Eight guide rollers carry the lift carriage along its rails. Each needs a stand-off from the carriage's side plate; that makes 320 a year.

Distances are from the side plate's outer face, which is mild steel, 12 mm thick. The rail is a tube whose near edge is 94 mm out and whose far edge is 214 mm out; its corners have a 10 mm radius. It is 60 mm thick, and the roller's axis lies 56.5 mm from its mid-plane. The roller is a KR 52 cam follower: 52 mm across, 24 mm wide, with a 1 mm shoulder behind it. Its 41 mm stud has 20 mm of plain 20 mm shank, then an M20 × 1.5 thread. The whole width must run on the rail's flat. The radial load is 3 kN at most.

The rail's flat begins 104 mm out, past its corner radius. A boss 106 mm long puts the roller from 107 to 131 mm, wholly on the flat.

The boss's end therefore overlaps the rail by 12 mm, and its diameter is limited. From the roller's axis to the rail's face there are 26.5 mm, and 26 mm when the roller bears on it, so a 50 mm bar passes with at least 1 mm to spare.

At the plate, 3 kN on a lever of 119 mm gives 357 N m. A solid 50 mm section has 12.3 cm³, so the stress is 29 N/mm². S235 is enough, and it welds well to the plate.

It is turned from bar. The end is bored 20 H7 for 21 mm to seat the stud's plain shank, so the thread behind it only clamps and doesn't locate. The hole is 44 mm deep, 3 mm more than the stud. The outer end has a 1 mm chamfer.

CAD program (CadQuery, mm):

```python
"""Roller boss."""

import cadquery as cq

BOSS_D = 50
ROLLER_BOSS = 106
LIFT_ROLLER = (52, 24, 20, 41)
ROLLER_SHANK, ROLLER_SEAT = 20, 20.01  # the plain part of that stud, and its seat, 20 H7


def slider_boss(length, screw, depth, seat=False):
    part = (
        cq.Workplane("XY")
        .circle(BOSS_D / 2)
        .extrude(length)
        .faces(">Z")
        .edges()
        .chamfer(1)
    )
    top = cq.Workplane("XY", origin=(0, 0, length))
    part = part.cut(top.circle(screw / 2).extrude(-depth))
    if seat:
        part = part.cut(top.circle(ROLLER_SEAT / 2).extrude(-(ROLLER_SHANK + 1)))
    return part


result = slider_boss(ROLLER_BOSS, LIFT_ROLLER[2], LIFT_ROLLER[3] + 3, seat=True)
```
